A three-phase fan motor has its rotor outside. We need the core that carries the coils and leads the magnets' flux through them. The datum is the shoulder on which the core sits.
- Tube through the core: 32 mm long, 27.05 mm across for the first 16 mm, then 26.9 mm.
- Keyway in the tube: 2.6 mm wide at the shoulder, its floor 12.8 mm from the axis. It sets the angle of the core, and so of three phase pins that enter a circuit board.
- Magnets: six poles, 58.4 mm across inside, from 2 mm behind the shoulder to 34 mm in front. Estimated field in the gap: 0.35 T.
- Torque 0.33 N m; top speed 4,400 rpm.
- Each coil is needle wound round one tooth, over 1 mm of moulded insulation. The needle needs 2 mm between the insulated teeth.
- Damp cooling air reaches the outer face.
- Yearly need: 50,000.

Six poles at 4,400 rpm reverse the flux at 4,400 / 60 × 3 = 220 Hz. Solid iron would heat from eddy currents, so the core is 64 stamped sheets of 0.5 mm M400-50A, interlocked in the die. The pole faces are bare steel and still need a lacquer against rust.

Nine teeth stand 40° apart, which is 120 electrical degrees with three pole pairs. Each phase so gets three equal coils.

At 57 mm across, the core leaves a 0.7 mm gap to the magnets. Each shoe gathers flux over about 17.4 mm of arc into a 4.4 mm tooth: 0.35 × 17.4 / 4.4 = 1.4 T, which this steel carries without heavy saturation. As the flux adds up, each shoe thickens from about 1.5 to 2.7 mm. Behind the teeth the flux splits two ways, so a 3.2 mm yoke is enough.

The slot mouths are 2.5 mm wide, for the needle. The 27 mm bore is pressed on the tube, and a 2.5 mm tab fits the keyway.

CAD program (build123d, mm):

```python
"""Stator stack. The shoulder on which it sits is at z = 18, and z points to the front."""

from functools import cache
from build123d import *

TEETH, STACK_R, STACK_Z, STACK_H = 9, 28.5, 18, 32
TUBE_R = 13.5
TAB_W = 2.5
TAB_H = 0.6
YOKE_R, SHOE_X, TOOTH_W, MOUTH = 16.7, 25.8, 4.4, 2.5
HALF_PITCH = 180 / TEETH


@cache
def make_stator_stack():
    with BuildPart() as stack:
        with BuildSketch(Plane.XY.offset(STACK_Z)):
            Circle(STACK_R)
            RegularPolygon(SHOE_X, TEETH, major_radius=False, mode=Mode.SUBTRACT)
            with PolarLocations(STACK_R, TEETH):
                Rectangle(2 * MOUTH, MOUTH, mode=Mode.SUBTRACT)
            Circle(YOKE_R)
            with PolarLocations((YOKE_R + SHOE_X) / 2, TEETH, HALF_PITCH):
                Rectangle(SHOE_X - YOKE_R + 1, TOOTH_W)
            Circle(TUBE_R, mode=Mode.SUBTRACT)
            with PolarLocations(TUBE_R, 1, HALF_PITCH):
                Rectangle(2 * TAB_H, TAB_W)
        extrude(amount=STACK_H)
    return stack.part


result = make_stator_stack()
```
